In a robot's wrist, the roll joint's output must carry the pitch drive across it. Zero is the roll output's face, z along its axis.

- Roll side: a hub 44.96 mm across and 7 mm thick, with radial M3 threads at z = 3.6, at 45, 135, 225 and 330°. The fixed part of that joint lies at z = -1.
- Pitch drive: a 56 mm cylinder along x, with its axis at z = 38.75. It has M4 threads facing the hub at x = 8 and -3.5.
- The next link's 56 mm barrel starts 22 mm beyond the pitch axis, has a flat on its +y side, 23.7 mm from its own axis, and bends 82° toward -y and 75° toward +y.
- A flat lead is clipped to the outside at x > 0 by one M4 screw at z = 3.2, and runs on into the pitch drive, whose plug faces this part.

Each joint peaks at 7.3 N m; bending is about 5 N m. Quantity: 2,000 a year, for indoor arms.

One end is round and the other a trough, so the collar is turned from 6061-T6 bar and the trough is milled.

A 45 mm recess slips over the hub, and four countersunk M3 screws pass its 5.5 mm wall. One screw stands off the even spacing, so the wrist can't be fitted turned. The rim stops at z = -0.5, half a millimetre from the fixed part.

The trough has a 28.02 mm radius, so the drive beds along its length. That leaves 3.7 mm of floor above the hub. Two M4 screws are countersunk from the hub's side and end flush. At 7.3 N m the drive tries to turn in its trough with 7.3 / 0.028 = 261 N, or 130 N a screw.

The -y side is cut away in a slope, because the bent barrel's corner would otherwise strike it. A 12 mm notch leads the cable to its plug, and the rim has the clip's M4 thread. The trough's other end has no notch: no lead or neighbour passes there, so one would be needless milling on 2,000 parts a year.

The model, in FreeCAD:

```python
"""Collar."""

import FreeCAD as App
import Part
from FreeCAD import Vector
from math import cos, radians, sin

FORE_LENGTH = 250.75
SLIP = 0.02  # added to the trough's radius
EDGE = 0.3
CLEAR = {2: 2.4, 2.5: 2.9, 3: 3.4, 4: 4.5}
SUNK_HEAD = 2.24  # ISO 10642, times the thread's diameter
MODULE_R = 28
SHORT_CASE = 39
LID_DEPTH = 9
FLANGE_PROUD = 1
SIDE_SCREWS = (6, 17.5)  # the pitch drive's M4 threads, measured from x = 14 toward -x
CONE = (142, 154.5, 163)
HUB_R = 22.5
HUB_THICK = 7
HUB_SCREW_Z = 3.6
HUB_SCREWS = (0, 90, 180, 285)  # one stands off its quarter, so that the collar fits one way only
COLLAR_END, COLLAR_CHIN, COLLAR_GAP = 20, 30, 0.5
J5_SEAM = -14
COLLAR_CLIP_Z = 3.2
UP = Vector(0, 0, 1)


def outline(points):
    """A face within these corners."""
    return Part.Face(Part.makePolygon([*points, points[0]]))


def turned(profile):
    """Revolves (radius, z) corners about Z."""
    return outline([Vector(r, 0, z) for r, z in profile]).revolve(Vector(0, 0, 0), UP, 360)


def slot(start, end, width):
    """A slot along X, round at its start and open at its end."""
    r = width / 2
    (x1, y), x2 = start, end[0]
    arc = Part.Arc(Vector(x1, y + r, 0), Vector(x1 - r, y, 0), Vector(x1, y - r, 0)).toShape()
    sides = Part.makePolygon([Vector(x1, y - r, 0), Vector(x2, y - r, 0), Vector(x2, y + r, 0), Vector(x1, y + r, 0)])
    return Part.Face(Part.Wire([arc, *sides.Edges]))


def on_rim(r, z, angles):
    spots = []
    for a in angles:
        out = Vector(cos(radians(a)), sin(radians(a)), 0)
        spots.append((out * r + Vector(0, 0, z), out * -1))
    return spots


def countersunk(spots, size, depth):
    r, head_r = CLEAR[size] / 2, SUNK_HEAD * size / 2
    sink = head_r - r
    cutters = []
    for at, along in spots:
        head = Part.makeCone(head_r, r, sink, at, along)
        shank = Part.makeCylinder(r, depth - sink, at + along * sink, along)
        cutters.append(head.fuse(shank))
    return cutters


COLLAR_CLOCK = 45
J4_SEAM = CONE[2] + LID_DEPTH
J5_AXIS = FORE_LENGTH - J4_SEAM - SHORT_CASE - FLANGE_PROUD  # from the roll output's face
COLLAR_PROFILE = [
    (HUB_R, -COLLAR_GAP + EDGE),
    (HUB_R + EDGE, -COLLAR_GAP),
    (MODULE_R - EDGE, -COLLAR_GAP),
    (MODULE_R, -COLLAR_GAP + EDGE),
    (MODULE_R, J5_AXIS - COLLAR_END),
    (0, J5_AXIS - COLLAR_END),
    (0, HUB_THICK),
    (HUB_R, HUB_THICK),
]
CRADLE_HOLES = countersunk([(Vector(-J5_SEAM - z, 0, HUB_THICK), UP) for z in SIDE_SCREWS], 4, J5_AXIS - MODULE_R - HUB_THICK + 0.2)
COLLAR_RIM_HOLES = countersunk(on_rim(MODULE_R, HUB_SCREW_Z, [a + COLLAR_CLOCK for a in HUB_SCREWS]), 3, MODULE_R - HUB_R + 0.2)
COLLAR_CLIP_HOLES = [Part.makeCylinder(4 / 2, MODULE_R - HUB_R + 0.5, at, along) for at, along in on_rim(MODULE_R, COLLAR_CLIP_Z, [0])]
COLLAR_NOTCH = ((18, 0), (MODULE_R + 6, 0), 12)  # for the cable: from, to, width
COLLAR_NOTCH_FLOOR = HUB_THICK + 1


def cradle_cut():
    """Seen along the pitch axis: the trough, and the slope that the next link's barrel swings past."""
    x, length = -MODULE_R - 1, 2 * (MODULE_R + 1)
    trough = Part.makeCylinder(MODULE_R + SLIP, length, Vector(x, 0, J5_AXIS), Vector(1, 0, 0))
    slope = outline([
        Vector(x, -14, J5_AXIS - 23.3),
        Vector(x, -MODULE_R - 2, J5_AXIS - COLLAR_CHIN - 0.5),
        Vector(x, -MODULE_R - 2, J5_AXIS),
        Vector(x, -14, J5_AXIS),
    ]).extrude(Vector(length, 0, 0))
    return [trough, slope]


collar = turned(COLLAR_PROFILE)
for cutter in cradle_cut():
    collar = collar.cut(cutter)

notch = slot(*COLLAR_NOTCH)
notch.translate(Vector(0, 0, COLLAR_NOTCH_FLOOR))
collar = collar.cut(notch.extrude(Vector(0, 0, J5_AXIS - COLLAR_NOTCH_FLOOR)))

for hole in CRADLE_HOLES + COLLAR_RIM_HOLES + COLLAR_CLIP_HOLES:
    collar = collar.cut(hole)

result = collar.removeSplitter()
Part.show(result)
```
